A 72 kg spraying drone stands on the level runs of its two 25 mm aluminium leg tubes, and this part is the foot between tube and ground. The shortest straight run is 44 mm long, and the foot has to be pushed there from the tube's end, round bends of 45 mm centreline radius, and then stay put without hardware. It should hold the tube at least 8 mm off the ground and take 702 N in a hard landing, on stones, in sun, water and pesticide; 400 are needed a year.

A foot that has to pass bends and then grip must stretch, so it is a plain rubber sleeve. EPDM stands sun and water well. At 400 a year a small two-part press mould pays, parted at the sleeve's waist.

The bore is 24.4 mm on a 25 mm tube. That is a stretch of about 2.5 %, enough to grip and still little enough to push on by hand with soapy water. The outside is 44 mm, so 9.5 mm of rubber lies under the tube.

At 36 mm long it fits the 44 mm straight run with 4 mm left at each end. In the hard landing the pressure under the tube is 702 / (24.4 x 36) = 0.8 MPa. The outer edges are rounded by 4 mm, so they don't catch on stones.

CAD program (build123d, mm):

```python
"""Foot sleeve."""

from build123d import *

FOOT_D = 44
FOOT_BORE = 24.4
FOOT_L = 36
SUB = Mode.SUBTRACT


def ring(inside, outside, high, top=None):
    with BuildPart() as part:
        with BuildSketch(Plane.XY.offset(0 if top is None else top - high)):
            Circle(outside / 2)
            Circle(inside / 2, mode=SUB)
        extrude(amount=high)
    return part.part


with BuildPart() as sleeve:
    add(ring(FOOT_BORE, FOOT_D, FOOT_L).moved(Pos(0, 0, -FOOT_L / 2)))
    fillet(sleeve.edges().filter_by(GeomType.CIRCLE).group_by(SortBy.RADIUS)[-1], 4)

result = sleeve.part
```
